This link joins a robot's upper arm to its forearm; 200 a year. Origin on the elbow axis, x along the forearm, y across, z up. The elbow reducer seats at y = 122: 150 mm body, twelve M8 on 172 mm. Its motor, 100 mm square, reaches inside to y = −38. A 100 × 10 mm bearing enters from y = −84. The forearm's reducer seats at x = 110, z = 100: 115 mm body, twelve M5 on 132 mm. Its motor, 60 mm square and 130 mm long, mounts at x = 44, z = 154, pointing back, and must be fitted from behind.

The housing turns between cheeks at y = −91 and 149, above a floor 105 mm from the axis. Cables pass the forearm's reducer in a 30 mm tube, and gear grease must not reach them. Travel ends on two pads at y = 98, 70 mm either side of the axis, with about 20 kN. Their faces stand 20 mm above the floor, and are met with the elbow 9 and 137 degrees from straight. The shoulder carries this housing at 600 mm.

Two drives at right angles have to share one light shell, so it is sand-cast in A356 round a single core and machined from four sides. One kilogram here costs the shoulder about 6 N m, which rules out iron. The general wall is 8 mm, with about 1.5 degrees of draft on the sides.

On the reducer's side the shell becomes a drum of about 97 mm radius. That encloses the reducer's body and most of its motor, and clears the floor by 8 mm. Two horns on the drum meet the stop pads, so a crash goes into the thick ring round the reducer and not into a thin side.

The back rises over the forearm motor and ends in a flat face with a 104 × 107 mm window. The motor goes in there, and the core is held there in the mould. The neck's bore steps down behind the reducer to a seat for a 42 mm lip seal, which keeps the gear grease away from the cables.

CAD program (CadQuery, mm):

```python
"""Elbow housing."""

import math
import cadquery as cq

WAYS = {"+X": (1, 0, 0), "-X": (-1, 0, 0), "+Y": (0, 1, 0), "-Y": (0, -1, 0), "+Z": (0, 0, 1), "-Z": (0, 0, -1)}


def facing(origin, normal, x="+X"):
    """A frame on a face: its z is the face's normal."""
    return cq.Location(cq.Plane(origin, WAYS.get(x, x), WAYS.get(normal, normal)))


def pos(x=0, y=0, z=0):
    return cq.Location((x, y, z))


def position(seat):
    return seat.toTuple()[0]


def polar(radius, angle):
    return radius * math.cos(math.radians(angle)), radius * math.sin(math.radians(angle))


def ring(circle, count, start=0):
    return tuple(polar(circle / 2, start + 360 * k / count) for k in range(count))


def grid(xs, ys):
    return tuple((x, y) for x in xs for y in ys)


def corners(x0, x1, y0, y1, r):
    return (x0 + r, y0 + r, r), (x1 - r, y0 + r, r), (x1 - r, y1 - r, r), (x0 + r, y1 - r, r)


ELBOW_OFFSET = 100
FOLD_LIMITS = (10, 136)
FOLD_OVERRUN = 1
FLOOR = cq.Location()  # the housing's own frame: its origin is on the elbow axis
FLIP = cq.Location((0, 0, 0), (1, 0, 0), 180)
STOCK = 3  # on the machined faces of castings; the patterns' inside corners are drawn without their fillets
LEAD_IN = 0.5
CAST_EDGE = 0.8  # the pattern's chamfer on the open edges of ribs, lugs and cheeks
LIGHT_PRESS = 0.01
PITCH = {3: 0.5, 4: 0.7, 5: 0.8, 6: 1, 8: 1.25, 10: 1.5, 12: 1.75}
TAP_DRILL = {3: 2.5, 4: 3.3, 5: 4.2, 6: 5, 8: 6.8, 10: 8.5, 12: 10.2}
WRIST_MOTOR_FLANGE, WRIST_MOTOR_PILOT, WRIST_MOTOR_CIRCLE, WRIST_MOTOR_M = 8, 50, 70, 4  # 400 W
SMALL_END_ACROSS = 25  # an end washer and its screw clamp a hub against the shaft's shoulder
ELBOW_UNIT_THICK, ELBOW_UNIT_CIRCLE, ELBOW_UNIT_M, ELBOW_UNIT_BODY, ELBOW_UNIT_HIGH = 16, 172, 8, 150, 30
ROLL_UNIT_FLANGE, ROLL_UNIT_THICK, ROLL_UNIT_CIRCLE, ROLL_UNIT_M, ROLL_UNIT_BODY = 147, 11, 132, 5, 115
FORK_PILOT = 3
PILOT_ORING = (WRIST_MOTOR_PILOT, 1.5)
SQUEEZED = 0.8
ROLL_PAIR = (1.5, 30, 42)  # spur gears ahead of a hollow reducer: module, pinion, wheel
ROLL_TUBE_OUTSIDE, ROLL_TUBE_SEAL = 30, 42  # cable guide in a hollow reducer, and its lip seal
SEAL_WIDTH = 7


def centres(module, pinion, wheel):
    return module * (pinion + wheel) / 2


def struck(seat, turn):
    """A face of the fixed link, in the frame of the link that has turned to its stop."""
    return cq.Location((0, 0, 0), (0, 1, 0), -turn) * seat


GREASE_WAY = 49
SIDE_BEARING, END_FLOAT = (80, 100, 10), 0.5  # 6816; the reducer locates the joint, so the second bearing slides on its trunnion
BEARING_STEPS = ((SIDE_BEARING[1] - LIGHT_PRESS, SIDE_BEARING[2] + END_FLOAT), (94, 18))
CROTCH = -107
FORK_FAR = 149
SMALL_BUFFER_THICK = 22  # urethane stop buffer; takes 75 J in 7 mm
ELBOW_BUFFERS = (-70, 70)
ELBOW_SEAT = facing((0, FORK_FAR + FORK_PILOT - ELBOW_UNIT_HIGH, 0), "+Y", "-X")
HOUSING = ((0, 0, 90), (20, 174, 30), (-150, 174, 30), (-150, 114, 30), (-124, 49, -35))
HOUSING_HALF, HOUSING_ROUND, HOUSING_WALL, HOUSING_NEAR, HOUSING_BACK, NECK_R, DRUM_R = 76, 20, 8, -84, -116, 86, 97

# Bolts: the tapped face, spots, m, grip, length
# Bores: the face, then steps of (diameter, depth) from the face inward, then the step with the lead-in if it isn't the first
ELBOW_CASE_BOLTS = (ELBOW_SEAT, ring(ELBOW_UNIT_CIRCLE, 12), ELBOW_UNIT_M, ELBOW_UNIT_THICK, 35)
ELBOW_BORE = (ELBOW_SEAT, ((ELBOW_UNIT_BODY, 26),))
HOUSING_BEARING_SEAT = facing((0, HOUSING_NEAR, 0), "-Y")
HOUSING_BEARING_BORE = (HOUSING_BEARING_SEAT, BEARING_STEPS)
ROLL_FACE, ROLL_WALL = 110, 44
ROLL_SEAT = facing((ROLL_FACE, 0, ELBOW_OFFSET), "+X", "+Z")
ROLL_DRIVE = facing((ROLL_WALL, 0, ELBOW_OFFSET + centres(*ROLL_PAIR)), "+X", "-Y")
ROLL_STEPS = ((ROLL_UNIT_BODY, 33), (72, 55), (ROLL_TUBE_SEAL, 55 + SEAL_WIDTH), (ROLL_TUBE_OUTSIDE + 3, 70))
ROLL_BORE = (ROLL_SEAT, ROLL_STEPS)
ROLL_MOTOR_SEAT = ROLL_DRIVE * FLIP
ROLL_PINION_BORE = (ROLL_MOTOR_SEAT, ((PILOT_ORING[0] + 4, SQUEEZED * PILOT_ORING[1]), (WRIST_MOTOR_PILOT, 30), (SMALL_END_ACROSS + 5, 33.5)), 1)
MOTOR_SEAT = (63, 62, 10)
ROLL_MOTOR_PAD = (62, 61, 10)  # cast under that seat; it walls the pilot's O-ring all round
ROLL_SCREW_RIB, ROLL_SCREW_RIB_HALF = (36, 61, 160, 187, 4), 32  # side view; it covers the roll motor's upper screws where neck and body meet
ROLL_CASE_BOLTS = (ROLL_SEAT, ring(ROLL_UNIT_CIRCLE, 12), ROLL_UNIT_M, ROLL_UNIT_THICK, 25)
ROLL_MOTOR_BOLTS = (ROLL_MOTOR_SEAT, ring(WRIST_MOTOR_CIRCLE, 4, 45), WRIST_MOTOR_M, WRIST_MOTOR_FLANGE, 16)
ROLL_GREASE = [(facing((66, side * (NECK_R - 2), ELBOW_OFFSET), way), ((0, 0),), 6, 0, 6) for side, way in ((1, "+Y"), (-1, "-Y"))]
TAIL = facing((HOUSING_BACK, 0, 144), "-X", "-Y")  # x across, y up
TAIL_FLANGE = (150, 118, 7)
TAIL_BOLTS = [(TAIL, grid((-62, 62), (40,)), 5, TAIL_FLANGE[2], 16), (TAIL, grid((-60, 60), (-34,)), 5, 31, 40)]
TAIL_WINDOW = (104, 107)
ACCESS_HOLE = 9
HORNS = [struck(pos(x, 0, CROTCH + SMALL_BUFFER_THICK), fold + sign * FOLD_OVERRUN - 90) for x, fold, sign in zip(ELBOW_BUFFERS, FOLD_LIMITS, (-1, 1))]
HORN, HORN_END = ((-11, 3, 3), (12, 3, 3), (12, 46, 3), (-24, 22, 3)), 118  # two on the drum land on the elbow's buffers
SIDE_PAD, PLUG_PAD, SIDE_HOLE = (-26, 14, 148, 188, 4), (54, 78, 86, 122, 4), facing((-63, -HOUSING_HALF, 121), "-Y")
NECK_LAND = ROLL_UNIT_FLANGE + 7
ZERO_PIN, ZERO_DEPTH = 4, 5


def on_rim(radius, angle, z):
    return cq.Location((0, 0, 0), (0, 0, 1), angle) * facing((radius, 0, z), "+X", "+Y")


ZERO_HOLES = [facing((-95.6, 88, 0), "-X", "+Y"), ROLL_SEAT * on_rim(74.8, -75, -10)]
CLIP_LEG = 2
ELBOW_CLIP = facing((-40, -52, 99), "+Y", (2, 0, 3))
ROLL_CLIP = facing((-84, -20, 102), "+Y", (-1, 0, -6))
ACCESS_SEATS = [clip * pos(z=HOUSING_HALF - position(clip)[1]) for clip in (ROLL_CLIP, ELBOW_CLIP)]
CLIP_SPACER = 30
ROLL_CLIP_SEAT = ROLL_CLIP * pos(z=-CLIP_SPACER)
ROLL_CLIP_BOLT = (ROLL_CLIP_SEAT, ((0, 0),), 5, CLIP_SPACER + CLIP_LEG, 40)
DRESS_CLIP = facing((-8, -4 - HOUSING_HALF, 164), "-Y", (1, 0, 1))


def clip_bolt(clip):
    return clip, ((0, 0),), 5, CLIP_LEG, 10


def on(seat, z=0):
    """A workplane at that height over the seat."""
    return cq.Workplane(cq.Plane(seat * pos(z=z)))


def outline(workplane, discs, inset=0):
    """A band laid round the discs."""
    discs = [(cq.Vector(x, y), r - inset) for x, y, r in discs]
    runs = []
    for (a, ra), (b, rb) in zip(discs, discs[1:] + discs[:1]):
        way = b - a
        normal = math.degrees(math.atan2(way.y, way.x) - math.acos((ra - rb) / way.Length))
        runs.append((a + cq.Vector(*polar(ra, normal)), b + cq.Vector(*polar(rb, normal)), normal))
    workplane = workplane.moveTo(runs[-1][1].x, runs[-1][1].y)
    for (centre, r), (_, _, before), (end, to, after) in zip(discs, runs[-1:] + runs, runs):
        sweep = (after - before) % 360 if r > 0 else -((before - after) % 360)
        middle = centre + cq.Vector(*polar(r, before + sweep / 2))
        workplane = workplane.threePointArc(middle, end).lineTo(to.x, to.y)
    return workplane.close()


def oblong(wide, high, r):
    return corners(-wide / 2, wide / 2, -high / 2, high / 2, r)


def side(y, discs, inset=0):
    """An outline of the side view, set out at y."""
    return outline(cq.Workplane("XZ", origin=(0, y, 0)), discs, inset)


def spin(points, seat=FLOOR):
    """Revolves a half section (radius, z) about the seat's z."""
    return cq.Workplane("XZ").polyline(points).close().revolve(360, (0, 0, 0), (0, 1, 0)).val().moved(seat)


def boss(seat, d, high, draft=3):
    """A round boss whose top is the seat; it widens downward."""
    return spin([(0, 0), (d / 2, 0), (d / 2 + high * math.tan(math.radians(draft)), -high), (0, -high)], seat)


def block(seat, discs, top, bottom):
    return outline(on(seat, bottom), discs).extrude(top - bottom)


def slab(seat, wide, high, thick):
    return on(seat).box(wide, high, thick, centered=(True, True, False))


def holes(seat, spots, d, depth, above=0):
    return on(seat, above).pushPoints(spots).circle(d / 2).extrude(-(depth + above))


def face_off(seat, wide=1400, high=1400):
    """The stock on a face."""
    return slab(seat, wide, high, 4 * STOCK)


def tap_depths(m, grip, length):
    """Depth of the thread, and of the drill's full diameter."""
    thread = length - grip + 2.5 * PITCH[m]
    return thread, thread + 2 * PITCH[m]


def tapped(seat, spots, m, grip, length):
    thread, drill = tap_depths(m, grip, length)
    major, minor = m / 2, TAP_DRILL[m] / 2
    section = [(0, 0.5), (major, 0.5), (major, -thread), (minor, -thread), (minor, -drill), (0, -drill - minor * math.tan(math.radians(20)))]
    return cq.Compound.makeCompound([spin(section, seat * pos(x, y)) for x, y in spots])


def blind_hole(seat, d, depth):
    """It ends in the drill's point."""
    return spin([(0, 1), (d / 2, 1), (d / 2, -depth), (0, -depth - 0.3 * d)], seat)


def lug(discs, rows, place=FLOOR):
    """A side view lofted through rows (y, inset), with a cast edge at both ends."""
    (first, first_in), *between, (last, last_in) = rows
    step = math.copysign(CAST_EDGE, last - first)
    rows = (first, first_in + CAST_EDGE), (first + step, first_in), *between, (last - step, last_in), (last, last_in + CAST_EDGE)
    return cq.Solid.makeLoft([side(y, discs, inset).val() for y, inset in rows], True).moved(place)


def rib(discs, half, place=FLOOR):
    """A rib of that side view, drafted both ways from the parting."""
    return lug(discs, ((-half, 0), (0, -half * math.tan(math.radians(1))), (half, 0)), place)


def bored(seat, steps, lead=0):
    """A stepped bore with its lead-in."""
    points, z = [(0, STOCK), (steps[0][0] / 2 + LEAD_IN * (lead == 0), STOCK)], 0
    for k, (d, depth) in enumerate(steps):
        mouth = [(d / 2 + LEAD_IN, z), (d / 2, z - LEAD_IN)] if k == lead else [(d / 2, z)]
        points, z = points + mouth + [(d / 2, -depth)], -depth
    return spin(points + [(0, z)], seat)


def cored(seat, steps, out=25, past=2):
    """The core of a bore: it leaves stock all round, and runs on into its print."""
    points, z = [(0, out)], out
    for k, (d, depth) in enumerate(steps):
        floor = -depth - past if k == len(steps) - 1 else STOCK - depth
        points, z = points + [(d / 2 - STOCK, z), (d / 2 - STOCK, floor)], floor
    return spin(points + [(0, z)], seat)


def housing_body(wall=0):
    half = HOUSING_HALF - wall
    rows = (-half, wall + 2), (0, wall), (half, wall + 2)
    body = cq.Solid.makeLoft([side(y, HOUSING, inset).val() for y, inset in rows], True)
    return cq.Workplane(obj=body).faces("<Y or >Y").edges().fillet(HOUSING_ROUND - wall)


def elbow_housing_skin():
    skin = housing_body().cut(slab(TAIL * pos(z=STOCK), 300, 300, 100))
    flange = ROLL_UNIT_FLANGE / 2
    skin = skin.union(spin([(0, -72), (NECK_R - 14, -72), (NECK_R, -58), (NECK_R, -36), (NECK_R - 3, -32), (flange + 3, -28), (flange, STOCK), (0, STOCK)], ROLL_SEAT))
    high = position(ELBOW_SEAT)[1] + STOCK
    root = DRUM_R - 2 + high * math.tan(math.radians(1))
    skin = skin.union(spin([(0, -CAST_EDGE), (root - CAST_EDGE, -CAST_EDGE), (root, 0), (DRUM_R - 2, high), (0, high)], pos(y=STOCK - high) * ELBOW_SEAT))  # the drum
    skin = skin.union(boss(HOUSING_BEARING_SEAT * pos(z=STOCK), 124, 14, 15))
    skin = skin.union(lug(corners(56, 82, 146, 190, 5), ((CAST_EDGE, -1.5), (-66, 0))))  # on the neck
    skin = skin.union(rib(corners(*ROLL_SCREW_RIB), ROLL_SCREW_RIB_HALF))
    for pad, top in ((SIDE_PAD, position(DRESS_CLIP)[1] - 2), (PLUG_PAD, -NECK_R - 1)):
        skin = skin.union(lug(corners(*pad), ((top + 22, -1.5), (top, 0))))
    for place, discs in zip(HORNS, (tuple((-x, z, r) for x, z, r in reversed(HORN)), HORN)):
        skin = skin.union(lug(discs, ((-CAST_EDGE, -1.7), (HORN_END, 0.3)), place))
    return skin


def elbow_housing_room():
    return (
        housing_body(HOUSING_WALL)
        .cut(slab(TAIL * pos(z=-14), 500, 500, 100))
        .cut(slab(ROLL_SEAT * pos(z=ROLL_WALL - ROLL_FACE + 1), 500, 500, 100))
        .union(spin([(0, -60), (70, -60), (78, -50), (78, 98), (0, 98)], facing((0, 0, 0), "+Y")))
        .cut(block(ROLL_MOTOR_SEAT, oblong(*ROLL_MOTOR_PAD), 2, -2))
        .union(block(TAIL, oblong(*TAIL_WINDOW, 14), 25, -18))
        .union(block(TAIL, corners(-40, 40, 0, TAIL_WINDOW[1] / 2, 14), 0, -70))
        .union(cored(*ELBOW_BORE, past=4))
        .union(cored(*HOUSING_BEARING_BORE, past=8))
        .union(cored(ROLL_SEAT, ROLL_STEPS[:2] + ROLL_STEPS[3:]))
        .cut(boss(ROLL_CLIP_SEAT, 14, 24, 2))
        .cut(boss(ELBOW_CLIP, 14, 22, 2))
        .cut(boss(DRESS_CLIP * facing((0, 0, -16), "-Z"), 14, 12))
    )


housing = elbow_housing_skin().cut(elbow_housing_room())
for seat in (TAIL, ELBOW_SEAT):
    housing = housing.cut(face_off(seat))
housing = (
    housing.cut(holes(ROLL_SEAT, ((0, 0),), NECK_LAND, 0, STOCK + 1))
    .cut(face_off(HOUSING_BEARING_SEAT, 140, 140))
    .cut(side(position(DRESS_CLIP)[1], corners(*SIDE_PAD), -1).extrude(STOCK))
    .cut(block(ROLL_MOTOR_SEAT, oblong(*MOTOR_SEAT), 40, 0))
)
for bore in (ELBOW_BORE, HOUSING_BEARING_BORE, ROLL_BORE, ROLL_PINION_BORE):
    housing = housing.cut(bored(*bore))
for bolts in (ROLL_CLIP_BOLT, clip_bolt(ELBOW_CLIP), clip_bolt(DRESS_CLIP)):
    seat, spots = bolts[:2]
    housing = housing.cut(holes(seat, spots, 16, 0, 2.5)).cut(tapped(*bolts))
for seat in ACCESS_SEATS:
    housing = housing.cut(holes(seat, ((0, 0),), ACCESS_HOLE, 16, 1))
housing = housing.cut(blind_hole(SIDE_HOLE, 5, 4))
for seat in ZERO_HOLES:
    housing = housing.cut(blind_hole(seat, ZERO_PIN, ZERO_DEPTH))
for port in ROLL_GREASE:
    seat, spots = port[:2]
    housing = housing.cut(holes(seat, spots, 14, 0, STOCK))
    housing = housing.cut(holes(seat, spots, TAP_DRILL[6], GREASE_WAY))
for bolts in (ELBOW_CASE_BOLTS, ROLL_CASE_BOLTS, ROLL_MOTOR_BOLTS, *TAIL_BOLTS, *ROLL_GREASE):
    housing = housing.cut(tapped(*bolts))

result = housing
```
